- Closes a service opening in the flat, upright tail wall of an outdoor robot. Plugs and fuses lie just inside.
- Opening: 280 wide by 160 high, corners rounded 12 mm. Its middle is the datum.
- Free flat wall round it: 240 mm to each side, 112 mm down, and 113 mm up, where a switch begins. The wall is 3 mm steel.
- Between wall and cover goes a closed-cell foam gasket, 2.4 mm thick, to be squeezed evenly to 1.6 mm. At each screw an M6 washer, 12 mm across and 1.6 mm thick, lies in a hole in the foam and stops the squeeze. The screws run into M6 nuts pressed into the wall.
- Water jets, mud, knocks from rubble.
- Opened by one person with a hand tool, with the other hand on the cover.
- Yearly need: 100.

An even squeeze on the foam decides this piece. A flat plate of 330 by 210 mm laps the opening by 25 mm all round, which leaves room for both gasket and screws, and it stays inside the free wall.

Eight 6.6 mm holes for M6 screws lie 12 mm in from the edge: four at the corners and one in the middle of each side. The longest gap between screws is then 153 mm instead of 306 mm, so the plate bows less between them. At 3 mm it is 3.4 times as stiff as at 2 mm.

In 5052 aluminium it weighs 0.56 kg, against 1.6 kg in steel, which suits holding it with one hand. It is laser-cut with no folds, so nothing but the flat face meets the foam, then powder coated. The 12 mm corners leave no sharp points.

The model, in CadQuery:

```python
"""Hatch cover. The middle of the opening is at x = 0, y = 225, with y upward; z = 0 is the cover's outer face, and z runs toward the wall."""

import cadquery as cq

CLEAR = {3: 3.4, 4: 4.5, 5: 5.5, 6: 6.6, 8: 9.0, 10: 11.0}
SHEET = 3
HATCH_Z = 225
HATCH_COVER = (330, 210)
HATCH_SCREWS = [(i * (HATCH_COVER[0] / 2 - 12), HATCH_Z + k * (HATCH_COVER[1] / 2 - 12)) for i in (-1, 0, 1) for k in (-1, 0, 1) if i or k]

cover = (
    cq.Workplane("XY")
    .center(0, HATCH_Z)
    .rect(*HATCH_COVER)
    .extrude(SHEET)
    .edges("|Z")
    .fillet(12)
)
holes = cq.Workplane("XY").pushPoints(HATCH_SCREWS).circle(CLEAR[6] / 2).extrude(SHEET)

result = cover.cut(holes)
```
